An electronics cabinet on a driverless truck needs a removable front, 1,412 to 1,767 mm above the floor, that carries a display, three push buttons, a stop button and a key switch at 1,510 mm. The cabinet's side walls have inner faces 380 mm either side of the centreline and end 78 mm behind the front plane; M6 screws come through them 100 mm behind that plane at 1,504 and 1,729 mm up, and 90 mm behind it at 1,437 and 1,459. The display's body is 170 x 70 mm with four M4 screws at 95 mm across and 30 mm up and down from its centre, the controls are 22 mm types, and a trim panel brings four M5 studs, with 6.5 mm weld collars at their roots, 290 mm either side at 1,600 and 1,730 mm; 400 fronts a year are required, for indoor use.

Side screws suggest a U that slides between the cabinet's walls. It is laser-cut from 3 mm S235 and bent twice, with outer corners of 50 mm radius.

The legs run 112 mm back, so they lap 34 mm inside the side walls and hide the seam. The U is 758.4 mm wide and has 0.8 mm of play a side. Bend tolerance and paint would otherwise jam it. The screws pull the legs out against the walls.

Eight self-clinching M6 nuts sit in the legs, because nobody can hold a loose nut inside the closed cabinet. The display's window is 172 x 72 mm, 1 mm larger than its body all round. The five controls have 22.5 mm holes, with the buttons on one side of the display and stop and key on the other. The studs pass through 8.5 mm holes, which let the trim be shifted 1 mm each way until it sits straight; 7 mm holes would leave the studs' 6.5 mm collars only 0.25 mm. An M5 nut, 8 mm across flats, is narrower than such a hole, so each gets a washer 15 mm across. The front is powder-coated.

The part in OpenSCAD (millimetres):

```openscad
// Cabinet front. z = 0 is the floor and y = 0 the centreline; the front plane lies at x = -355, and the legs run back toward +X.

$fn = 96;
eps = 0.1;

CLEAR_M4 = 4.5;
CLINCH_M6 = 8.7;  // holes for self-clinching nuts
BUTTON_HOLE = 22.5;
CAB_X = -355;
CAB_SEAM = -243;
CAB_HALF = 383;
CAB_Z = 1412;
CAB_TOP = 1767;
CAB_R = 50;
SHEET_T = 3;
SLIDE_PLAY = 0.8;
CAB_FRONT_HOLES = [[-255, 1729], [-255, 1504], [-265, 1459], [-265, 1437]];
FASCIA_STUDS = grid([-290, 290], [1600, 1730]);
PANEL_Z = 1510;
PANEL_BUTTONS = [218, 180, 142];
PANEL_STOP = -135;
PANEL_KEY = -190;
DISPLAY_HOLES = grid([-95, 95], [-30, 30]);

function grid(us, vs) = [for (u = us, v = vs) [u, v]];

module frame(u0, u1, v0, v1, radius) {
    translate([u0, v0])
        offset(r = radius) offset(delta = -radius)
            square([u1 - u0, v1 - v0]);
}

module discs(d, points) {
    for (p = points) translate(p) circle(d = d);
}

// A U-shaped area, open to the back, with its two front corners rounded.
module shell_area(front, seam, half, radius) {
    hull() {
        for (side = [-1, 1])
            translate([front + radius, side * (half - radius)])
                circle(radius, $fn = 192);
        translate([seam - 1, -half]) square([1, 2 * half]);
    }
}

module front_shell(front, seam, half, z0, z1, radius) {
    translate([0, 0, z0])
        linear_extrude(z1 - z0)
            difference() {
                shell_area(front, seam, half, radius);
                shell_area(front + SHEET_T, seam + eps, half - SHEET_T, radius - SHEET_T);
            }
}

// Cuts an (x, z) sketch through both legs.
module side_cut() {
    rotate([90, 0, 0])
        linear_extrude(2 * CAB_HALF, center = true) children();
}

// Cuts a (y, z) sketch through the front.
module front_cut() {
    translate([CAB_X - eps, 0, 0])
        rotate([90, 0, 90])
            linear_extrude(SHEET_T + 2 * eps) children();
}

difference() {
    front_shell(CAB_X, CAB_SEAM, CAB_HALF - SHEET_T - SLIDE_PLAY, CAB_Z, CAB_TOP, CAB_R);

    side_cut() discs(CLINCH_M6, CAB_FRONT_HOLES);

    front_cut() {
        discs(BUTTON_HOLE, [for (y = concat(PANEL_BUTTONS, [PANEL_STOP, PANEL_KEY])) [y, PANEL_Z]]);
        frame(-86, 86, PANEL_Z - 36, PANEL_Z + 36, 4);
        translate([0, PANEL_Z]) discs(CLEAR_M4, DISPLAY_HOLES);
        discs(8.5, FASCIA_STUDS);  // 1 of play each way round the studs' 6.5 collars; a washer 15 across goes under each nut
    }
}
```
